Two brackets hold the fixed axle of a gas cylinder trolley behind its uprights. Sizes are from the axle's centre line.

- The axle is a 32 mm tube that passes through the bracket and is held fast in it.
- The upright's rear face is vertical, 75 mm ahead. Its flat strip is 14 mm wide, and the bracket is fixed there.
- A cross member occupies that face from 35 mm below the centre line downward; above, the face is free for 240 mm.
- A kerb knock pushes the axle up with 1,800 N at each wheel. The wheel's middle is 63 mm outboard, and the axle itself carries the resulting bending across to the other side.
- Wet outdoor use.
- Quantity: 4,000 a year.

The load is upward and the weld strip is narrow, so a flat plate standing on edge suits it. I laser cut it from 4 mm S355 and tumble it.

At the upright the moment is 1,800 N × 75 mm = 135 Nm. The root is 88 mm high, which gives 5,160 mm³ and 26 MPa. The cross member stops the plate 28 mm below the axle, so the extra height goes upward, to 60 mm above. The top edge slopes down to the nose, where less depth is needed.

The hole is 32.4 mm, so the tube slides through before welding. About 12 mm of metal remains round it at the nose, and the two outer corners are rounded to 20 mm.

CAD program (FreeCAD, mm):

```python
"""Axle bracket, drawn lying flat: +y is up on the trolley, and the upright is toward -x. The axle passes through the origin"""

import FreeCAD as App
import Part
from FreeCAD import Vector

SHEET = 4  # the bracket's thickness
WEB = 60
TUBE_D = 32
AXLE_Y = 105
BRACKET_ABOVE, BRACKET_NOSE, BRACKET_CORNER, AXLE_HOLE = 60, 28, 20, TUBE_D + 0.4

root = WEB / 2 - AXLE_Y
outline = Part.makePolygon([
    Vector(root, -BRACKET_NOSE, -SHEET / 2),
    Vector(BRACKET_NOSE, -BRACKET_NOSE, -SHEET / 2),
    Vector(BRACKET_NOSE, BRACKET_NOSE, -SHEET / 2),
    Vector(root, BRACKET_ABOVE, -SHEET / 2),
    Vector(root, -BRACKET_NOSE, -SHEET / 2),
])
bracket = Part.Face(outline).extrude(Vector(0, 0, SHEET))

nose_corners = [
    e for e in bracket.Edges
    if e.BoundBox.XMin > BRACKET_NOSE - 0.01 and e.BoundBox.ZLength > SHEET / 2
]
bracket = bracket.makeFillet(BRACKET_CORNER, nose_corners)

axle_hole = Part.makeCylinder(AXLE_HOLE / 2, SHEET + 2, Vector(0, 0, -SHEET / 2 - 1))
bracket = bracket.cut(axle_hole)

result = bracket
Part.show(result)
```
